Please design the core of a sweeping roller, 60,000 a year. It carries bristle tufts that are pushed in from outside and held by wire anchors.

Datum: the roller's axis and mid-length. The core spans 71 mm to each side. An end plug of 12.94 mm diameter is glued 7 mm deep into each end; one plug drives the roller, the other holds its pivot. The tufts have 2.5 mm roots and need about 3 mm of grip. Their tips are trimmed to 21 mm from the axis, and they must stand out by about half of that to bend freely.

The roller turns at 800 rpm with at most 0.1 N m, anticlockwise as seen from the driven end. Some bristles should touch the floor at every angle, so that it runs without thumping, and dirt should be swept toward the middle. Expect dust, hair and damp.

Seventy-five tufts point in all directions, and a mould would need cores all round to form their holes. So I start from ABS tube, saw it to 142 mm and drill it in an indexing jig.

The outside is 20 mm, which lets the bristles stand out 11 mm. The bore is 13 mm, to take the plugs. That leaves a 3.5 mm wall for the anchors to grip. Torque doesn't matter: 0.1 N m makes less than 0.1 MPa of shear.

There are three rows of 25 holes, 5.7 mm apart along the tube. Each row is a V that turns 10° per hole from the middle, so it spans 120° by its ends. Three such rows cover the full circle, and some tuft always meets the floor. The ends of each V reach the floor before its middle, which sweeps dirt inward. Turned end for end, the tube would sweep it outward, so the +z end is marked in the drilling jig and takes the drive plug. Between neighbouring holes about 3.4 mm of wall remains. The last holes leave 1.35 mm of tube beyond them and lie over the plugs, which back them.

CAD program (CadQuery, mm):

```python
"""Roller tube. z runs along its axis toward the driven end."""

from math import cos, radians, sin
import cadquery as cq

TUBE_D = 20
TUBE_BORE = 13
TUBE_L = 142
TUFT_ROWS, TUFTS, TUFT_PITCH, TUFT_D, TUFT_TWIST, TUFT_LEAD = 3, 25, 5.7, 2.5, 10, 40


def polar(r, angle):
    return (r * cos(radians(angle)), r * sin(radians(angle)))


def tuft_places():
    """Place along the tube and angle round it of every tuft: three rows, each a V."""
    half = TUFTS // 2
    return [(k * TUFT_PITCH, -90 - TUFT_LEAD + 360 / TUFT_ROWS * row + TUFT_TWIST * abs(k)) for row in range(TUFT_ROWS) for k in range(-half, half + 1)]


def tuft_frame(z, angle):
    return cq.Location(cq.Plane((0, 0, z), (0, 0, 1), (*polar(1, angle), 0)))


tube = (
    cq.Workplane("XY")
    .workplane(offset=-TUBE_L / 2)
    .circle(TUBE_D / 2)
    .circle(TUBE_BORE / 2)
    .extrude(TUBE_L)
)
hole = cq.Workplane("XY").workplane(offset=5).circle(TUFT_D / 2).extrude(TUBE_D - 5).val()
holes = cq.Compound.makeCompound([hole.moved(tuft_frame(*place)) for place in tuft_places()])

result = tube.cut(holes)
```
